- End plate of a dry vacuum pump: it shuts the first chamber, holds the front bearings and stands on two rubber mounts. 300 a year.
- Datum: midway between the shafts, on the housing's end face; z runs outward, in mm.
- Shafts: x ±22, 5,000 rpm, necks 23.6 across. Shaft seals: 32 across, z 10.5–17.5. Bearings: 35 across, z 21.5–31.5, sliding lengthways as the shafts grow, under 120 N springs.
- Cast-iron housing, 80 K above assembly temperature: M6 threads at (0, ±44) and (±44, ±38.1); 6 mm dowels at (±60.1, −22). Lobes run 0.20 from this part.
- Motor flange at z 32: 5.5 mm holes at (±29.6, ±43.3) and (±66, 0); 6 mm dowels at (±60.1, −22), in line with the housing's. A channel in its face, 4 wide and 2 deep, runs at y 15 from one bearing's bore to the other's; the bore at x 22 goes on into the motor's space, the one at x −22 is blind.
- An O-ring 95 × 2.5 seals each joint.
- Mounts: M6 studs, 18 long, at x ±56, y −66, z 16. Twice the pump's weight, shared evenly, puts 750 / 4 = 190 N on each.
- The motor's space must keep the inlet's pressure. Cooling air passes outside.

This plate sets the shafts' places against the housing's bores, so it is grey iron like the housing. In aluminium, 80 K up, the 44 mm centres would grow 44 × 11.5e-6 × 80 = 0.04 mm more than the bores.

Sand casting gives the oval plate and its two legs in one piece. Four pockets are cored into the rim, above and below each shaft. Cooling air in them keeps the chambers' heat from seals and bearings.

The faces are milled, and each shaft's seats are bored in line: 32 mm for the seal, 35 mm for the bearing. The bearing's seat starts at z 20.5, so its floor stays 1 mm clear and the bearing can float.

Oval grooves 1.9 mm deep squeeze the O-rings by 0.6 / 2.5 = 24%. A 4 mm hole with a filter seat, 15 mm above the shafts' plane, joins the motor's space to the first chamber's inlet side. Two M6 threads take screws that jack the plate off its dowels.

The part in CadQuery (millimetres):

```python
"""Motor side plate. A filtered breather joins the motor's space to the first chamber's inlet side, so that no pressure stands on the lips or blows through the bearings."""

from math import cos, radians, sin, sqrt, tan
import cadquery as cq

BOTH = (1, -1)
PITCH, CLEARANCE = {3: 0.5, 4: 0.7, 5: 0.8, 6: 1, 8: 1.25, 10: 1.5}, {3: 3.4, 4: 4.5, 5: 5.5, 6: 6.6}
TRAY_Z = 66
AXIS_Z = 152
CENTRES = 44
AXIS_X = CENTRES / 2
END_R = 54
DOWEL_SLIP_D = 6.02
SEAL_R = 35
SEAL_GROOVE = 3.2
SEAL_DEPTH = 1.9
BOLT_R = 44
PLATE_BOLTS = [(0, s * BOLT_R) for s in BOTH] + [(a * (AXIS_X + BOLT_R * cos(radians(60))), b * BOLT_R * sin(radians(60))) for a in BOTH for b in BOTH]
COVER_BOLTS = [(s * (AXIS_X + BOLT_R * cos(radians(a))), BOLT_R * sin(radians(a))) for s in BOTH for a in (80, 0, -80)]
PLATE_DOWELS = [(s * (AXIS_X + BOLT_R * cos(radians(30))), -BOLT_R * sin(radians(30))) for s in BOTH]
FOOT_X, FOOT_W, MOUNT_H, MOUNT_STUD = 56, 26, 20, 18
FOOT_DROP = AXIS_Z - TRAY_Z - MOUNT_H
PLATE_T = 32
PLATE_GRIP = 25
BEARING_D = 35
BEARING_W = 10
PLATE_TAP = (5, 12)
FOOT_TAP = (6, MOUNT_STUD + 2)
PLATE_SINK_D = 11
AIR_POCKET, AIR_POCKET_AT, AIR_POCKET_FLOOR, AIR_POCKET_R = (28, 13), 15.5, 27, 4  # over and under each shaft
LIP_SEAL_D = 32
LIP_SEAL_AT = 10.5
SHIM, NIP = 0.7, 0.2  # from the pump's other end, where the fixed bearings sit on shims and stand proud by the nip; here they only place the floating bearings
RETAINER_AT = PLATE_T + NIP
FIXED_AT = RETAINER_AT - BEARING_W
FLOATING_AT = FIXED_AT - SHIM
FLOATING_FLOOR = FLOATING_AT - 1
NECK_HOLE = 24.5
LEAD_IN = 0.5
PLATE_JACKS, JACK_TAP = [(s * (AXIS_X + BOLT_R * cos(radians(15))), s * BOLT_R * sin(radians(15))) for s in BOTH], (6, 12)
BREATHER = (0, 15)
BREATHER_D = 4
BREATHER_SEAT = (5.99, 6.5)


def drill(d, depth):
    """A blind hole that ends in the drill's point."""
    tip = d / 2 / tan(radians(59))
    return (
        cq.Workplane("XZ")
        .polyline([(0, 0), (d / 2, 0), (d / 2, -depth), (0, -depth - tip)])
        .close()
        .revolve(360, (0, 0), (0, 1))
        .val()
    )


def tap(d, depth):
    """A blind coarse thread, drilled three pitches deeper."""
    thread = cq.Workplane("XY").circle(d / 2).extrude(-depth)
    return thread.union(cq.Workplane(obj=drill(round(d - PITCH[d], 1), depth + 3 * PITCH[d]))).val()


def plate_plan():
    """The outline of a side plate at the rotors' face, with its legs as they are cast."""
    r = 5
    inner, outer, foot = FOOT_X - FOOT_W / 2, FOOT_X + FOOT_W / 2, -FOOT_DROP - 3
    # the centres of the fillets between the round end and the leg, from the shaft's axis
    inner_dx, outer_dx = inner - r - AXIS_X, outer + r - AXIS_X
    inner_y, outer_y = -sqrt((END_R + r) ** 2 - inner_dx**2), -sqrt((END_R + r) ** 2 - outer_dx**2)
    k = END_R / (END_R + r)
    inner_x, outer_x = AXIS_X + k * inner_dx, AXIS_X + k * outer_dx
    return (
        cq.Workplane("XY")
        .moveTo(-AXIS_X, -END_R)
        .lineTo(AXIS_X, -END_R)
        .tangentArcPoint((inner_x, k * inner_y), relative=False)
        .tangentArcPoint((inner, inner_y), relative=False)
        .lineTo(inner, foot)
        .lineTo(outer, foot)
        .lineTo(outer, outer_y)
        .tangentArcPoint((outer_x, k * outer_y), relative=False)
        .tangentArcPoint((AXIS_X, END_R), relative=False)
        .lineTo(-AXIS_X, END_R)
        .tangentArcPoint((-outer_x, k * outer_y), relative=False)
        .tangentArcPoint((-outer, outer_y), relative=False)
        .lineTo(-outer, foot)
        .lineTo(-inner, foot)
        .lineTo(-inner, inner_y)
        .tangentArcPoint((-inner_x, k * inner_y), relative=False)
        .tangentArcPoint((-AXIS_X, -END_R), relative=False)
        .close()
    )


def air_pockets(sides):
    """Cored into a side plate's rim: the cooling air in them keeps the chambers' heat from the seals and bearings."""
    width, height = AIR_POCKET
    length = END_R - AIR_POCKET_FLOOR + 2 * AIR_POCKET_R
    return (
        cq.Workplane("XY", origin=(0, 0, AIR_POCKET_AT))
        .pushPoints([(s * AXIS_X, side * (AIR_POCKET_FLOOR + length / 2)) for side in sides for s in BOTH])
        .box(width, length, height)
        .edges()
        .fillet(AIR_POCKET_R)
    )


def shaft_bore(seat_from):
    """The neck, lip seal and bearing bores of one shaft, with a 30 degree chamfer at the mouth of each seat."""
    flare = LEAD_IN * tan(radians(30))
    return (
        cq.Workplane("XZ", origin=(AXIS_X, 0, 0))
        .polyline([
            (0, 0),
            (NECK_HOLE / 2, 0),
            (NECK_HOLE / 2, LIP_SEAL_AT),
            (LIP_SEAL_D / 2, LIP_SEAL_AT),
            (LIP_SEAL_D / 2, seat_from - LEAD_IN),
            (LIP_SEAL_D / 2 + flare, seat_from),
            (BEARING_D / 2, seat_from),
            (BEARING_D / 2, PLATE_T - LEAD_IN),
            (BEARING_D / 2 + flare, PLATE_T),
            (0, PLATE_T),
        ])
        .close()
        .revolve(360, (0, 0), (0, 1))
    )


def bearing_plate(seat_from, pocketed):
    """Closes the housing, carries the seals and two bearings, and stands on two legs; two screws in its own threads jack it off. z = 0 faces the rotors."""
    below_feet = cq.Workplane("XZ", origin=(0, -FOOT_DROP, 0)).rect(200, 100).extrude(10)
    bore = shaft_bore(seat_from)
    groove_outer, groove_inner = 2 * SEAL_R + SEAL_GROOVE, 2 * SEAL_R - SEAL_GROOVE
    groove = (
        cq.Workplane("XY")
        .slot2D(CENTRES + groove_outer, groove_outer)
        .slot2D(CENTRES + groove_inner, groove_inner)
        .extrude(SEAL_DEPTH)
    )
    return (
        plate_plan()
        .extrude(PLATE_T, taper=1)
        .cut(below_feet)
        .cut(air_pockets(pocketed))
        .cut(bore)
        .cut(bore.translate((-CENTRES, 0, 0)))
        .cut(groove)
        .cut(groove.translate((0, 0, PLATE_T - SEAL_DEPTH)))
        .copyWorkplane(cq.Workplane("XY", origin=(0, 0, PLATE_T)))
        .pushPoints(PLATE_BOLTS)
        .cboreHole(CLEARANCE[6], PLATE_SINK_D, PLATE_T - PLATE_GRIP)
        .pushPoints(PLATE_DOWELS)
        .hole(DOWEL_SLIP_D)
        .pushPoints(PLATE_JACKS)
        .hole(JACK_TAP[0])
        .pushPoints(PLATE_JACKS)
        .cutEach(lambda at: drill(CLEARANCE[JACK_TAP[0]], PLATE_T - JACK_TAP[1]).moved(at), True)
        .pushPoints(COVER_BOLTS)
        .cutEach(lambda at: tap(*PLATE_TAP).moved(at), True)
        .copyWorkplane(cq.Workplane("XZ", origin=(0, -FOOT_DROP, PLATE_T / 2)))
        .pushPoints([(s * FOOT_X, 0) for s in BOTH])
        .cutEach(lambda at: tap(*FOOT_TAP).moved(at), True)
    )


plate = (
    bearing_plate(FLOATING_FLOOR, BOTH)
    .copyWorkplane(cq.Workplane("XY", origin=(0, 0, PLATE_T)))
    .pushPoints([BREATHER])
    .hole(BREATHER_D)
    .pushPoints([BREATHER])
    .cutEach(lambda at: drill(*BREATHER_SEAT).moved(at), True)
)

result = plate
```
